A thin blade covers a sputter target until the coating starts. This part joins the blade to its upright, motor-driven shaft inside the vacuum chamber.

- **Shaft:** round, 7.96 mm thick. The hub must hold at any height and angle on it, and be reset by hand with one key.
- **Blade:** 0.8 mm sheet, about 27 g, lying level on top of the hub. It is 20 mm wide at its root, which starts 5.5 mm from the shaft's axis, and its tip reaches 96 mm. It has two holes for M3, 10 mm out from the axis and 13 mm apart.
- **Accuracy:** the tip may hang at most 1 mm low, as it passes 7 mm above a target's shield.
- **Room:** 28 mm round the shaft's axis.
- **Motion:** up to 180°/s, between stops.
- **Environment:** 1e-5 mbar and stray coating, so no trapped air, and a surface that can be scoured.
- **Number:** 60 a year.

The blade has to be set by hand in height and angle, so the hub grips the round shaft with one M4 set screw and needs no keyway or flat. It is a small block, 24 x 20 x 9 mm, milled from 6061 flat bar and polished for cleaning.

The bore is 8 mm and 9 mm long. With 0.04 mm of play on the shaft the hub can tilt by 0.04 / 9, which lowers the blade's tip by 0.4 mm at 96 mm. That is within the 1 mm allowed.

The block is 20 mm wide, like the blade's root, and reaches 15 mm out from the axis under the blade but only 9 mm behind it. Two M3 threads 13 mm apart hold the blade and keep it from turning on the hub. They go right through, so they trap no air.

The set screw comes in from the side at half height. An M4 x 6 screw ends flush with the block there, so nothing stands out as the hub swings.

CAD program (FreeCAD, mm):

```python
"""Shutter hub."""

import FreeCAD as App
import Part
from FreeCAD import Vector

POST_D = 8
HUB = (24, 20, 9)
HUB_BACK = 9
BLADE_SCREWS = [(10, -6.5), (10, 6.5)]
FRONT = Vector(0, -1, 0)

length, width, height = HUB
hub = Part.makeBox(length, width, height, Vector(-HUB_BACK, -width / 2, 0))

holes = [Part.makeCylinder(POST_D / 2, height)]
holes += [Part.makeCylinder(3 / 2, height, Vector(x, y, 0)) for x, y in BLADE_SCREWS]
holes.append(Part.makeCylinder(4 / 2, width, Vector(0, 0, height / 2), FRONT))
for hole in holes:
    hub = hub.cut(hole)

result = hub.removeSplitter()
Part.show(result)
```
